Side cover of a medical cart's tower. Points are (rearward, down) in mm from its upper front corner; widths are from the cart's middle plane.

- It encloses the edge of a frame plate whose outer face is at 243 mm. The plate has M4 threads at (30,17), (110,61), (171,95), (82,258), (27,287), (15,32), (15,151).
- Sheet panels between the two sides end at 189 mm.
- Profile of the tower: (0,0), (35,0), (186,85), (186,136), (101,180), then down to a deck that falls forward at 26°. The upper edge of the deck's top is at (-40,328).
- The deck's edge is bevelled, from 250 mm wide on top to 288 mm, 33 mm lower. The cover must run into this bevel.
- The frame plate leaves at the back, from 207 mm down to the foot. A gutter between the two plates catches what runs in above it.
- A 2 mm sheet lies on the plate's outer face, from 90 mm rearward and 212 mm down.
- Air has to pass the front edge, near 94 mm down.
- Screws stay accessible. Wiped daily; no load but a leaning hand.
- 200 a year.

Flared foot, bosses and counterbores in one shell ask for a mould, and at under 0.4 m the part is small enough to justify one. The material is ABS, painted.

The wall is 3 mm. Corners are rounded 1.5 mm inside and 4.5 mm outside, so it stays even round them. Above its flared foot the shell reaches from 190 to 250 mm: 1 mm clear of the sheet panels, 2 mm clear of the sheet on the frame plate, and 4 mm clear of the plate itself.

Seven bosses bridge that gap. The screw heads sit 2.5 mm deep, and an M4 button head is 2.2 mm high, so nothing stands out. Under each head are 4.5 mm of plastic.

The faces have 1° of draft. The open edges at foot and back lean 3°, so that core and cavity can shut on each other there. The 46 × 7 mm air slot in the front edge lies across the mould's opening, and needs the one slide. A tray 1.2 mm deep marks the outer face.

The model, in FreeCAD:

```python
"""Right side cover. x runs forward, y to the left from the cart's middle plane, z up from the floor; the brief's upper front corner is at x = -195, z = 972."""

import math
import FreeCAD as App
import Part
from FreeCAD import Vector

SLOPE = 26  # of the deck
REAR = -296
FLANK_TOP, RIDGE, RIDGE_Y, DECK_EDGE = 675, 34, 250, 288
MOULD_WALL = 3
DRAFT = 1
MOULD_FILLET, SHUT_OFF = MOULD_WALL / 2, 3  # inside corners of mouldings; lean of the open edges, along which core and cavity shut on each other
DECK_START = 140
FRAME_Y = 243
CHEEK_Y, CHEEK_INNER = 250, 190
TOWER = [(-296, 792), (-381, 836, 6), (-381, 887, 10), (-230, 972, 10), (-195, 972, 12)]
CHEEK_SCREWS = [(-225, 955), (-305, 911), (-366, 877), (-277, 714), (-222, 685), (-210, 940), (-210, 821)]
CHEEK_TRAY = [(-296, 919, 4), (-265, 937, 8), (-236, 935, 8), (-220, 924, 4), (-245, 907, 14), (-275, 908, 14)]
CHEEK_SEAM_Z = 774
CLEARANCE = {2: 2.4, 2.5: 2.9, 3: 3.4, 4: 4.5, 5: 5.5, 6: 6.6, 8: 9, 10: 11}  # ISO 273
COUNTERBORE = {2: 4.4, 2.5: 5, 3: 6.5, 4: 8, 5: 10, 6: 11, 8: 15, 10: 18}

OUT = Vector(0, -1, 0)  # away from the cart's middle plane
XZ = App.Rotation(Vector(1, 0, 0), 90)  # profile (x, z), extruded outward
YZ = App.Rotation(Vector(1, 1, 1), 120)  # profile (y, z), extruded forward


def cos(angle):
    return math.cos(math.radians(angle))


def tan(angle):
    return math.tan(math.radians(angle))


def directions(points, i):
    """Of the sides before and after a corner."""
    before = (points[i] - points[i - 1]).normalize()
    after = (points[(i + 1) % len(points)] - points[i]).normalize()
    return before, after


def outline(corners, height=0):
    """A wire through corners (u, v); a third number rounds that corner."""
    points = [Vector(corner[0], corner[1], height) for corner in corners]
    bends = []
    for i, (u, v, *edge) in enumerate(corners):
        point = points[i]
        if edge:
            before, after = directions(points, i)
            half = before.getAngle(after) / 2
            reach = edge[0] * math.tan(half)
            middle = point + (after - before).normalize() * (edge[0] / math.cos(half) - edge[0])
            bends.append((point - before * reach, middle, point + after * reach))
        else:
            bends.append((point,))
    edges = []
    for bend, following in zip(bends, bends[1:] + bends[:1]):
        if len(bend) == 3:
            edges.append(Part.Arc(*bend).toShape())
        edges.append(Part.LineSegment(bend[-1], following[0]).toShape())
    return Part.Wire(edges)


def between(u0, u1, v0, v1):
    return [(u0, v0), (u1, v0), (u1, v1), (u0, v1)]


def inset(corners, by):
    """The corners after all sides have moved inward; roundings keep their centres."""
    points = [Vector(corner[0], corner[1], 0) for corner in corners]
    area = sum(a.cross(b).z for a, b in zip(points, points[1:] + points[:1]))
    up = Vector(0, 0, 1 if area > 0 else -1)
    smaller = []
    for i, (u, v, *edge) in enumerate(corners):
        before, after = directions(points, i)
        n, m = up.cross(before), up.cross(after)
        point = points[i] + (n + m) * (by / (1 + n.dot(m)))
        convex = before.cross(after).dot(up) > 0
        smaller.append((point.x, point.y, *[r - by if convex else r + by for r in edge]))
    return smaller


def prism(corners, amount, place):
    solid = Part.Face(outline(corners)).extrude(Vector(0, 0, amount))
    solid.Placement = place
    return solid


def tapered(corners, amount, taper, place):
    """A prism that narrows by the angle taper on every side."""
    end = inset(corners, amount * tan(taper))
    solid = Part.makeLoft([outline(corners), outline(end, amount)], True, True)
    solid.Placement = place
    return solid


def slot(length, width, depth, place):
    """Rounded at both ends, centred on its place; length is overall."""
    a, r = (length - width) / 2, width / 2
    wire = Part.Wire([
        Part.LineSegment(Vector(-a, -r, 0), Vector(a, -r, 0)).toShape(),
        Part.Arc(Vector(a, -r, 0), Vector(a + r, 0, 0), Vector(a, r, 0)).toShape(),
        Part.LineSegment(Vector(a, r, 0), Vector(-a, r, 0)).toShape(),
        Part.Arc(Vector(-a, r, 0), Vector(-a - r, 0, 0), Vector(-a, -r, 0)).toShape(),
    ])
    solid = Part.Face(wire).extrude(Vector(0, 0, depth))
    solid.Placement = place
    return solid


def flank(points, out):
    """Points on the right side of the cart."""
    return [Vector(x, -out, z) for x, z in points]


def counterbored(size, depth, above, point):
    """From the face that the head bears on."""
    head = Part.makeCylinder(COUNTERBORE[size] / 2, above, point, OUT)
    return head.fuse(Part.makeCylinder(CLEARANCE[size] / 2, depth, point, OUT * -1))


DECK = App.Placement(Vector(REAR, 0, FLANK_TOP), App.Rotation(Vector(0, 1, 0), SLOPE))


def on_deck(along, up):
    point = DECK.multVec(Vector(along, 0, up))
    return point.x, point.z


def edge_z(x, up=0):
    return FLANK_TOP - tan(SLOPE) * (x - REAR) + up / cos(SLOPE)


def cheek_skin(wall=0):
    """The right side of the tower, which flares at its foot into the deck's bevel; with wall, the room inside it, open below, toward the deck and at the back."""
    front, end, low, heel = TOWER[-1][0], DECK_START - 0.3, 2.5, REAR + wall / 2
    rim, depth = App.Placement(Vector(0, -CHEEK_INNER, 0), XZ), DECK_EDGE - CHEEK_INNER + 10
    edge = inset([(REAR, edge_z(REAR, low)), *TOWER, (front, edge_z(front, RIDGE), 40), on_deck(end, RIDGE), on_deck(end, low)], wall)
    foot, lean = DECK_EDGE - 3, (DECK_EDGE - 3 - RIDGE_Y) / (RIDGE - 4)
    bevel = [(-100, -26), (-foot - 30 * lean, -26), (-RIDGE_Y + 8 * lean, RIDGE + 8), (-100, RIDGE + 8)]

    tower_depth = CHEEK_Y - CHEEK_INNER - wall
    tower = tapered(edge, tower_depth, DRAFT, rim)
    rounded = []
    for e in tower.Edges:
        c = e.CenterOfMass
        if c.y < -CHEEK_INNER - tower_depth + 0.01:
            if c.z > TOWER[1][1] + 5 or c.x > front - wall - 2 and c.z > edge_z(c.x, 25):
                rounded.append(e)
    tower = tower.makeFillet(MOULD_FILLET + MOULD_WALL - wall, rounded)

    skin = tapered(edge, depth, DRAFT, rim)
    if wall:  # the foot is open
        opening = [(heel, edge_z(heel, -10)), (heel, edge_z(heel, 20)), on_deck(end - 30, RIDGE - wall - 1), on_deck(end + 10, RIDGE - 1), on_deck(end + 10, -10)]
        skin = skin.fuse(tapered(opening, depth, SHUT_OFF, rim)).removeSplitter()
    skin = skin.common(prism(inset(bevel, wall), end + 90, DECK * App.Placement(Vector(-60, 0, 0), YZ)))
    skin = skin.fuse(tower).removeSplitter()
    if wall:  # the frame passes out at the back
        back = between(REAR - 10, REAR + 10, FLANK_TOP - 15, TOWER[0][1] - 4)
        skin = skin.fuse(tapered(back, tower_depth, SHUT_OFF, rim)).removeSplitter()
    return skin


def cheek_slot():
    """In the front edge."""
    place = App.Placement(Vector(TOWER[-1][0] - 6, -CHEEK_Y + 12, 878), YZ * App.Rotation(Vector(0, 0, 1), 90))
    return slot(46, 7, 8, place)


def cheek():
    shell = cheek_skin().cut(cheek_skin(MOULD_WALL)).removeSplitter()
    bosses = [Part.makeCone(6, 6.5, CHEEK_Y - FRAME_Y - 2, point, OUT) for point in flank(CHEEK_SCREWS, FRAME_Y)]
    shell = shell.fuse(bosses).removeSplitter()
    shell = shell.cut(prism(CHEEK_TRAY, -1.2, App.Placement(Vector(0, -CHEEK_Y, 0), XZ)))
    # slot along the tray's upper edge
    shell = shell.cut(slot(34, 4, -MOULD_WALL, App.Placement(Vector(-279, -CHEEK_Y, 924), XZ * App.Rotation(Vector(0, 0, 1), 30))))
    shell = shell.cut(cheek_slot())
    # seam across the front edge
    seam = between(TOWER[-1][0] - 1, TOWER[-1][0] + 3, CHEEK_SEAM_Z - 0.5, CHEEK_SEAM_Z + 0.5)
    shell = shell.cut(tapered(seam, CHEEK_Y - CHEEK_INNER, -DRAFT, App.Placement(Vector(0, -CHEEK_INNER, 0), XZ)))
    for point in flank(CHEEK_SCREWS, CHEEK_Y - 2.5):
        shell = shell.cut(counterbored(4, 6, 4, point))
    return shell.removeSplitter()


result = cheek()
Part.show(result)
```
